Fingers hold a drone controller by this back shell, which also guides a spring-loaded phone clamp. With x right, y up and z towards the user, the front shell meets it at z = −21, 146.4 mm wide, and has 1.6 mm holes for 2 mm thread-forming screws at (±58.5, −46.5) and (±25.5, 45), in bosses that end at z = −20.4. The clamp's slider is 34 mm wide between z = −27.3 and −23; at its lower end, y = −54.4 when closed, it has ears 7 mm long, 2 wide and 1.6 thick, and it travels 95 mm upward against a spring of up to 7 N hooked at (0, −50). Two blades of the front shell hold the slider down for the first 67 mm only; after that just its top wall lies over it, at this shell's slot. A 34 × 50 × 6 mm cell lies at (40.5, −14), and two shoulder keys at (±51.1, 53), turned 14°, with their backs 3 mm further in at z = −14.1 to −4.1, must be stopped after 0.45 mm. We need 100,000 a year.

The slider decides the inside. It runs on two ribs between side guides, and from y = 8 upward, lips reach over its ears, because the front shell's blades let go of it soon after. The ears meet end stops after 95 mm.

Those lips would be undercuts, so windows through the back let the mould reach them and open straight. The spring's post has the same arrangement: a 1.2 mm nose keeps the hook on, with a small window beneath.

The shell is ABS, 1.6 mm thick, with a 9 mm radius towards the palms and two raised grips of 5.9 mm for the fingertips. The grips are hollow, 1.4 mm thick on top and 1.6 mm in their sloping sides. Hollows only 0.85 mm narrower on every side would leave 2.4 mm in those sides, half as much again as the wall, which would cool slowly and show sink marks. Ten ribs enter the front shell by 1.8 mm and align the seam sideways and against slipping down. None stops this shell from moving up, the way the clamp's spring pulls it; there the four screws locate it, with 0.1 mm of play in their 2.2 mm holes, and hold it by friction: even 25 N left in each gives about 4 × 25 × 0.3 = 30 N against the spring's 7 N. A gusset behind each end of both shoulder keys takes a hard press. Two low ribs locate the cell's ends.

The model, in CadQuery:

```python
"""Controller rear shell."""

import math
import cadquery as cq

DRAFT, SHUT_OFF = 0.7, 3.2  # the second where the mould's halves shut on each other
FLANGE_T = 1
CASE_WALL, CASE_RIB = 1.6, 1.4
SHOULDER_START, SHOULDER_ANGLE = 37, 14  # the top edge falls toward each side
CASE_X, CASE_Y, CASE_SPLIT, BACK_R = 73.2, (-60, 56.8), -21, 9  # the back rounds off toward both sides and the lower edge
CASE_BACK, BACK_TOP = CASE_SPLIT - BACK_R, 5  # and over this width toward the top edge
CASE_PLAN = [(CASE_X, CASE_Y[0], 21), (CASE_X, CASE_Y[1] - (CASE_X - SHOULDER_START) * math.tan(math.radians(SHOULDER_ANGLE)), 6), (SHOULDER_START, CASE_Y[1], 8), (27, CASE_Y[1], 2), (24, 53.6, 2), (14.3, 53.6, 0.8), (12.5, 50.6, 2)]  # right half
SHOULDER_ALONG, SHOULDER_Z, SHOULDER_KEY = 14.5, -9.1, (25, 10, 5)
GRIP_X, GRIP_Y, GRIP, GRIP_H, GRIP_R = 45, 29, (34, 26), 5.9, 3
CLAMP_Y = (53.9, 63.4)
CLAMP_TRAVEL = 95  # the slider's way from closed to its end stops
SLIDER_W, SLIDER_END, SLIDER_Z, SLIDER_PLAY = 34, -54.4, (-27.3, -23), 0.2  # the phone's back lies on it
EAR_L, EAR_W, EAR_T, KEEPER_START = 7, 2, 1.6, 8  # the slider's ears, and where the lips over them begin
SPRING_Y = (-50, 8)
SPRING_Z = -25.2
SPRING_POST = 3
SPRING_NOSE = (1.8, 1.2, 1)  # width, reach and thickness of the nose that keeps a hook on its post
LOCATOR_X, LOCATOR_Y, LOCATOR_H = (26, 44), (-32, -12, 8), 1.8  # ribs of the rear shell that locate the front one
CASE_CLEAR = 2.2
CASE_WELL = 4.3
CASE_SCREWS = [(s * x, y) for x, y in ((58.5, -46.5), (25.5, 45)) for s in (1, -1)]
CASE_CELL = (34, 50, 6)
CASE_CELL_AT = (40.5, -14)


def tan(degrees):
    return math.tan(math.radians(degrees))


def polar(r, degrees, x=0, y=0):
    return x + r * math.cos(math.radians(degrees)), y + r * math.sin(math.radians(degrees))


def outline(corners, z):
    """A wire at z through counterclockwise corners (x, y), rounded where a corner is (x, y, radius)."""
    points = [cq.Vector(c[0], c[1], z) for c in corners]
    turns = []
    for k, corner in enumerate(corners):
        at, radius = points[k], corner[2] if len(corner) > 2 else 0
        if not radius:
            turns.append((at,))
            continue
        back, on = (points[k - 1] - at).normalized(), (points[(k + 1) % len(points)] - at).normalized()
        half = back.getAngle(on) / 2
        reach = radius / math.tan(half)
        turns.append((at + back * reach, at + (back + on).normalized() * (radius / math.sin(half) - radius), at + on * reach))
    edges = []
    for turn, following in zip(turns, turns[1:] + turns[:1]):
        if len(turn) > 1:
            edges.append(cq.Edge.makeThreePointArc(*turn))
        if (following[0] - turn[-1]).Length > 1e-6:
            edges.append(cq.Edge.makeLine(turn[-1], following[0]))
    return cq.Wire.assembleEdges(edges)


def inset(corners, by):
    """The same outline, so much smaller all round."""
    points = [cq.Vector(c[0], c[1], 0) for c in corners]
    moved = []
    for k, corner in enumerate(corners):
        a, b = (points[k] - points[k - 1]).normalized(), (points[(k + 1) % len(points)] - points[k]).normalized()
        at = points[k] + cq.Vector(-a.y - b.y, a.x + b.x, 0) * (by / (1 + a.dot(b)))
        radius = max(corner[2] - math.copysign(1, a.cross(b).z) * by, 0.2) if len(corner) > 2 and corner[2] else 0
        moved.append((at.x, at.y, radius))
    return moved


def both_sides(half):
    """A whole outline from its right half."""
    return [*half, *[(-c[0], *c[1:]) for c in half[::-1]]]


def box(x0, x1, y0, y1, r=0):
    return [(x0, y0, r), (x1, y0, r), (x1, y1, r), (x0, y1, r)]


def centred(x, y, w, h, r=0):
    return box(x - w / 2, x + w / 2, y - h / 2, y + h / 2, r)


def slab(corners, z0, z1, draft=0):
    """An outline at z0, drawn to z1; with draft it narrows on the way."""
    end = inset(corners, abs(z1 - z0) * tan(draft))
    return cq.Workplane(obj=cq.Solid.makeLoft([outline(corners, z0), outline(end, z1)], True))


def post(x, y, z0, z1, d, draft):
    """A round boss or pin of diameter d at z0; it thickens down toward z1."""
    height = z0 - z1
    return cq.Workplane(obj=cq.Solid.makeCone(d / 2 + height * tan(draft), d / 2, height, cq.Vector(x, y, z1), cq.Vector(0, 0, 1)))


SHOULDER_X, SHOULDER_Y = polar(SHOULDER_ALONG, -SHOULDER_ANGLE, SHOULDER_START, CASE_Y[1] - 0.25)
SHOULDER_FLANGE, SHOULDER_STOP = -2, 0.45  # where a key's flange begins, from the key's place, and the travel after which the gussets stop it


def clamp_slot():
    """In the rear shell's top wall"""
    half = SLIDER_W / 2 + SLIDER_PLAY
    return slab(box(-half, half, CASE_PLAN[-1][1] - 2 * CASE_WALL - 2 * (CASE_WELL - CASE_WALL), CLAMP_Y[0] + 1), SLIDER_Z[0] - 0.1, CASE_SPLIT + 1, -SHUT_OFF)


SLIDER_STOP_Y, KEEPER_Z = SLIDER_END + EAR_L + CLAMP_TRAVEL, SLIDER_Z[0] + EAR_T + SLIDER_PLAY
SHELL_POST = (0, SPRING_Y[0] - SPRING_POST / 2 - 0.05, SPRING_Z + 2)  # the top of the spring's post


def at_shell_post(shape):
    """Turned so that its +y points away from the spring"""
    return shape.rotate((0, 0, 0), (0, 0, 1), 180).translate(SHELL_POST)


def spring_nose():
    """At the top of a post, over the spring's hook"""
    width, reach, thickness = SPRING_NOSE
    return slab(box(-width / 2, width / 2, 0, SPRING_POST / 2 + reach), -thickness, 0, DRAFT)


def nose_window():
    """Through the floor, under that nose"""
    width, reach, thickness = SPRING_NOSE
    return slab(inset(box(-width / 2, width / 2, SPRING_POST / 2 - 0.2, SPRING_POST / 2 + reach), -0.1), -thickness, CASE_BACK - SLIDER_Z[1] - 1, -SHUT_OFF)


def keeper_windows():
    """Through the back, under the lips that keep the slider's ears down"""
    inner = SLIDER_W / 2 + SLIDER_PLAY
    return slab(box(inner - 0.1, inner + EAR_W, KEEPER_START - 0.1, SLIDER_STOP_Y), KEEPER_Z, CASE_BACK - 1, -SHUT_OFF).mirror("YZ", union=True)


def back_section(angle, w):
    """The back's outline where its rounding has turned by this angle from the split."""
    (reach, drop), top = polar(BACK_R - w, angle), BACK_TOP - polar(BACK_TOP - w, angle)[0]
    side, (low_r, high_r, knee_r) = BACK_R - reach, (corner[2] for corner in CASE_PLAN[:3])
    x, y, knee = CASE_X - side, CASE_Y[1] - top, SHOULDER_START - top * tan(SHOULDER_ANGLE / 2)
    half = [(x, CASE_Y[0] + side, low_r - w), (x, y - (x - knee) * tan(SHOULDER_ANGLE), high_r - w), (knee, y, knee_r - w)]
    return outline(both_sides(half), CASE_SPLIT - drop)


def case_back(w=0):
    """A cushion below the split, with the clamp's notch in its top edge."""
    clear = CASE_Y[1] + 0.1 + w
    notched = [(90, -70), (90, clear), (CASE_PLAN[3][0] + 0.1 + w, clear, CASE_PLAN[3][2]), *CASE_PLAN[4:]]
    cushion = cq.Workplane(obj=cq.Solid.makeLoft([back_section(angle, w) for angle in range(0, 91, 10)]))
    return cushion.intersect(slab(inset(both_sides([corner[:2] for corner in notched] if w else notched), w), CASE_SPLIT, CASE_BACK - 1, 1))


def locators():
    """They stand square to the wall, and their chamfered ends enter the front shell"""
    face, top = -CASE_WALL - 0.15, CASE_SPLIT + LOCATOR_H
    side = (
        cq.Workplane("XZ")
        .polyline([(-0.5, CASE_BACK), (-0.5, CASE_SPLIT), (face, CASE_SPLIT), (face - 0.05, top - 0.7), (face - 0.5, top), (face - 2.2, top), (face - 3.2, CASE_BACK)])
        .close()
        .extrude(2, both=True)
    )
    rib = side.intersect(slab(centred(0, 0, 20, CASE_RIB), top, CASE_BACK, -0.55))
    lower = rib.rotate((0, 0, 0), (0, 0, 1), -90)
    places = [rib.translate((CASE_X, y, 0)) for y in LOCATOR_Y] + [lower.translate((x, CASE_Y[0], 0)) for x in LOCATOR_X]
    inside = case_back(CASE_WALL / 2).union(slab(box(-80, 80, -70, 70), CASE_SPLIT, top + 1))
    return [placed.intersect(inside).mirror("YZ", union=True) for placed in places]


def shoulder_stops():
    """A gusset behind each end of both shoulder keys; a key rocks about their tops onto its switch"""
    face, floor, top = SHOULDER_FLANGE - FLANGE_T - SHOULDER_STOP, CASE_BACK + CASE_WALL - 0.3, SHOULDER_Z + SHOULDER_KEY[1] / 2 - 0.5
    side = (
        cq.Workplane("YZ")
        .polyline([(face + 0.2, floor), (face - 0.05, top), (face - 2.5, top), (face - 8, floor)])
        .close()
        .extrude(2, both=True)
    )
    gusset = side.intersect(slab(centred(0, 0, CASE_RIB, 40), top, floor, -0.55))
    return [
        gusset.translate((s * (SHOULDER_KEY[0] / 2 - 0.3), 0, 0))
        .rotate((0, 0, 0), (0, 0, 1), -SHOULDER_ANGLE)
        .translate((SHOULDER_X, SHOULDER_Y, 0))
        .mirror("YZ", union=True)
        for s in (1, -1)
    ]


def make_controller_rear_shell():
    floor = CASE_BACK + CASE_WALL

    def grip(x, w):
        # the hollow starts higher up its slope, so a smaller inset leaves the sloping sides as thick as the wall
        bulge = slab(inset(centred(x, GRIP_Y, *GRIP, 12), 0.375 * w), CASE_BACK + 2 * w + 0.5, CASE_BACK - GRIP_H + w, 25)
        return bulge.edges("<Z").fillet(3.5 - w)

    def fillet_grip_roots(body, z, radius):
        back = min(body.faces("%PLANE").vals(), key=lambda face: abs(face.Center().z - z))
        return body.newObject([edge for hole in back.innerWires() for edge in hole.Edges()]).fillet(radius)

    room = case_back(CASE_WALL)
    for s in (1, -1):
        room = room.union(grip(s * GRIP_X, 0.85 * CASE_WALL).intersect(slab(box(-80, 80, -80, 80), -40, floor + 0.5)))
    room = fillet_grip_roots(room, floor, GRIP_R + 0.5)

    shell = case_back().union(grip(GRIP_X, 0)).union(grip(-GRIP_X, 0))
    shell = fillet_grip_roots(shell, CASE_BACK, GRIP_R)
    shell = shell.cut(room).cut(clamp_slot())

    # wells of the case screws
    for x, y in CASE_SCREWS:
        shell = shell.union(post(x, y, CASE_SPLIT + 0.6, floor - 0.3, CASE_WELL + 2.6, 1))
    for x, y in CASE_SCREWS:
        shell = shell.cut(post(x, y, CASE_SPLIT - 0.9, CASE_BACK - 1, CASE_WELL, 1))
    shell = shell.cut(
        cq.Workplane("XY", origin=(0, 0, CASE_BACK))
        .pushPoints(CASE_SCREWS)
        .circle(CASE_CLEAR / 2)
        .extrude(CASE_SPLIT + 1 - CASE_BACK)
    )

    # the clamp's runners, guides, lips and end stops, and the spring's post
    inner, start = SLIDER_W / 2 + SLIDER_PLAY, SLIDER_END + 2
    guide, top = (inner + EAR_W, inner + EAR_W + CASE_RIB), KEEPER_Z + CASE_RIB
    runner = slab(box(SLIDER_W / 2 - 2.4, SLIDER_W / 2 - 2.4 + CASE_RIB, start + 2, CLAMP_Y[0] - 1.5), SLIDER_Z[0] - 0.1, floor - 0.3, -DRAFT)
    lip = slab([(guide[0] + 0.1, start), (guide[1] + 0.1, start), (guide[1] + 0.1, SLIDER_STOP_Y + 2), (inner + 0.05, SLIDER_STOP_Y + 2), (inner + 0.05, KEEPER_START + 0.05), (guide[0] + 0.1, KEEPER_START + 0.05)], top, floor - 0.3, -DRAFT)
    shell = shell.union(runner.mirror("YZ", union=True)).union(lip.mirror("YZ", union=True))
    shell = shell.cut(keeper_windows())
    shell = shell.union(post(*SHELL_POST, floor - 0.3, SPRING_POST, DRAFT)).union(at_shell_post(spring_nose()))
    shell = shell.cut(at_shell_post(nose_window()))
    for rib in shoulder_stops() + locators():
        shell = shell.union(rib)

    # a rib at each end of the cell
    x, y = CASE_CELL_AT
    for s in (1, -1):
        shell = shell.union(slab(centred(x, y + s * (CASE_CELL[1] / 2 + 1.1), 20, CASE_RIB), floor + 3, floor - 0.3, -DRAFT))
    return shell


result = make_controller_rear_shell()
```
